This part joins a drone's arm tube to its fold hinge, where the arm swings down by up to 84 degrees. Measure x outward from the hinge pin and z up from the tube's axis.

The 4 mm pin lies at z −16, in two bought bushes (5.5 x 6, flange 9.5 x 0.75), between cheeks 26 mm apart. With the arm level, the part stops against the hinge's front at x 5: the cheeks, and a bridge above z 12.2. A sprung 5 mm bar crosses at x 0, z 4. It must lock the arm as it comes level, and frees it by moving 4.5 down; it can also rise 1.2. A 5.5 mm guide reaches down to z 8 above it. Behind the pin, the hub's lower plate ends at x −5.5, between z −21 and −18; the folding part must clear it.

The 25 mm tube starts at x 10, with a level M3 bolt at x 22. Its leads pass a grommet for a 14 mm hole in a 5 mm wall.

Rotor thrust is 39 N up at x 346; landing gives about 4 N m down. 900 a year, outdoors.

Thrust turns the part about the pin with 39 x 346 = 13.5 N m and presses it on the bridge, about 29 mm above: some 460 N on plain faces. Landing pulls the other way, 4 N m over 20 mm, so 200 N on the bar.

I mill it from 6061-T6, because bore, pin and stop face must agree. A hook reaches over the bar. Its claw slopes 6 degrees, so the rising bar wedges tight, and its long sloping nose pushes the bar down as the arm comes up. A 6.5 mm slot lets the hook pass the guide. Where the hook's underside meets the stop face, at z 7.9, only a cutter along the pin gets in, and it can't leave a sharp corner. So this corner has the same 1.6 mm radius as the one at the claw. The radius begins at x 3.4 and the bar ends at x 2.5, so the bar stays clear of it.

The lug is 24.3 mm wide; with both bush flanges that leaves 0.1 mm a side between the cheeks. The tube's seat is 25.1 mm and 31 deep, ending on a 5 mm wall with the 14 mm hole. A 2 mm slit below and an M3 pinch screw at x 35 close it. The upper edges are rounded at 12 mm and the lower ones bevelled.

The part in OpenSCAD (millimetres):

```openscad
// Socket. Clamps the arm tube, turns on the pivot, and hooks over the latch bar when the arm is level.

$fn = 96;
eps = 0.01;

TUBE_D = 25;
SEAT_D = TUBE_D + 0.1;  // a slit socket, before its screw draws it shut
CLEAR = 3.4;
LEAD_IN = 0.4;
PIVOT_Z = -16;
FORK_GAP = 13;
FORK_FRONT = 5;
LATCH_D = 5;
LATCH_Z = 4;
WEDGE = 6;
GUIDE_D = 5.5;
PIVOT_BUSH = [5.5, 6];
BUSH_FLANGE = [9.5, 0.75];
// the wall that the tube butts on, and its hole for the leads
CABLE_BORE = 14;
CABLE_BORE_Z = -2.5;
TUBE_STOP = 5;
SOCKET_HALF = 14.5;
SOCKET_END = 41;
SOCKET_FLOOR = FORK_FRONT + TUBE_STOP;
SOCKET_ROUND = 12;
LUG_HALF = FORK_GAP - BUSH_FLANGE[1] - 0.1;
LUG_R = 5;
HEEL = 5.5;
HOOK_SLOT = GUIDE_D + 1;
CLAW_TIP = 2.5;
THROAT = 7.9;
CLAW = [for (z = [THROAT, CLAW_TIP]) [(z - LATCH_Z) * tan(WEDGE) - LATCH_D / 2 / cos(WEDGE), z]];
HOOK = [
    [FORK_FRONT, THROAT], CLAW[0], CLAW[1], [-3.6, CLAW_TIP], [-12.5, 4.8], [-12.5, 6], [-7, 10.9], [-3, 11.7],
    [FORK_FRONT + eps, 11.7],
    [FORK_FRONT + eps, 9], [FORK_FRONT + 2, 5], [FORK_FRONT, 5]  // these three lie in the wall, so that the corner at the stop face can be rounded
];
HOOK_ROUND = 1.6;
PINCH_X = 35;
PINCH_Z = -18;
PINCH_HALF = 5.5;
PINCH_R = 3.5;
SLIT = 2;
SLIT_FROM = 16;
// the socket's lower edges are bevelled more toward the mouth
BEVEL_FROM = 13;
BEVEL_ANGLE = 13;
CROSS_X = 22;
CROSS_HOLE = 3.1;

// An XZ profile, extruded to both sides of the middle plane.
module across(half) {
    rotate([90, 0, 0]) linear_extrude(2 * half, center = true) children();
}

module slot(from, to, width) {
    hull() for (x = [from + width / 2, to - width / 2]) translate([x, 0]) circle(d = width);
}

// A bore up along z, open at both ends.
module bore(d, depth) {
    translate([0, 0, -eps]) cylinder(d = d, h = depth + 2 * eps);
}

// The chamfer at the mouth of a bore.
module lead_in(d) {
    translate([0, 0, -eps]) cylinder(r1 = d / 2 + LEAD_IN + eps, r2 = d / 2, h = LEAD_IN + eps);
}

// A 45 degree bevel on the socket's lower edge, skewed to run out toward the pivot.
module bevel(side) {
    translate([BEVEL_FROM, side * SOCKET_HALF, -SOCKET_HALF])
        rotate([0, 135, side * (90 - BEVEL_ANGLE)])
            translate([-50, -50, 0]) cube(100);
}

module body() {
    difference() {
        translate([FORK_FRONT, 0, 0]) rotate([90, 0, 90]) linear_extrude(SOCKET_END - FORK_FRONT)
            hull() {
                translate([-SOCKET_HALF, -SOCKET_HALF]) square([2 * SOCKET_HALF, SOCKET_HALF]);
                for (side = [-1, 1])
                    translate([side * (SOCKET_HALF - SOCKET_ROUND), SOCKET_HALF - SOCKET_ROUND]) circle(SOCKET_ROUND);
            }
        for (side = [-1, 1]) bevel(side);
    }
}

module lug() {
    across(LUG_HALF) {
        polygon([
            [0, PIVOT_Z - HEEL], [FORK_FRONT, PIVOT_Z - HEEL], [BEVEL_FROM - 1, -SOCKET_HALF],
            [FORK_FRONT + 1, PIVOT_Z + LUG_R], [0, PIVOT_Z + LUG_R]
        ]);
        translate([0, PIVOT_Z - (HEEL - LUG_R) / 2]) circle((HEEL + LUG_R) / 2);
    }
}

module hook() {
    // both corners under the hook are rounded, for a cutter along the pin
    across(LUG_HALF) offset(r = -HOOK_ROUND) offset(delta = HOOK_ROUND) polygon(HOOK);
}

module pinch() {
    across(PINCH_HALF) translate([PINCH_X, PINCH_Z]) {
        circle(PINCH_R);
        translate([-PINCH_R, 0]) square([2 * PINCH_R, -SOCKET_HALF - PINCH_Z + eps]);
    }
}

difference() {
    union() {
        body();
        lug();
        hook();
        pinch();
    }

    // room for the guide above the bar
    linear_extrude(SOCKET_HALF)
        slot(HOOK_SLOT / 2 + 0.5 - 4 * HOOK_SLOT, HOOK_SLOT / 2 + 0.5, HOOK_SLOT);

    // the tube's seat, and the hole for the leads
    translate([SOCKET_END, 0, 0]) rotate([0, -90, 0]) {
        translate([0, 0, -eps]) cylinder(d = SEAT_D, h = SOCKET_END - SOCKET_FLOOR + eps);
        lead_in(SEAT_D);
    }
    translate([FORK_FRONT, 0, CABLE_BORE_Z]) rotate([0, 90, 0]) bore(CABLE_BORE, SOCKET_FLOOR);

    // the slit
    translate([0, 0, 2 * PINCH_Z]) linear_extrude(-2 * PINCH_Z)
        slot(SLIT_FROM, SLIT_FROM + 30, SLIT);

    // the pivot
    translate([0, -LUG_HALF, PIVOT_Z]) rotate([-90, 0, 0]) bore(PIVOT_BUSH[0], 2 * LUG_HALF);
    for (side = [-1, 1])
        translate([0, side * LUG_HALF, PIVOT_Z]) rotate([side * 90, 0, 0]) lead_in(PIVOT_BUSH[0]);

    // the cross hole
    translate([CROSS_X, -SOCKET_HALF, 0]) rotate([-90, 0, 0]) bore(CROSS_HOLE, 2 * SOCKET_HALF);

    // the pinch screw: clearance on one side of the slit, thread on the other
    translate([PINCH_X, 0, PINCH_Z]) {
        rotate([90, 0, 0]) bore(CLEAR, PINCH_HALF);
        rotate([-90, 0, 0]) bore(3, PINCH_HALF);
    }
}
```
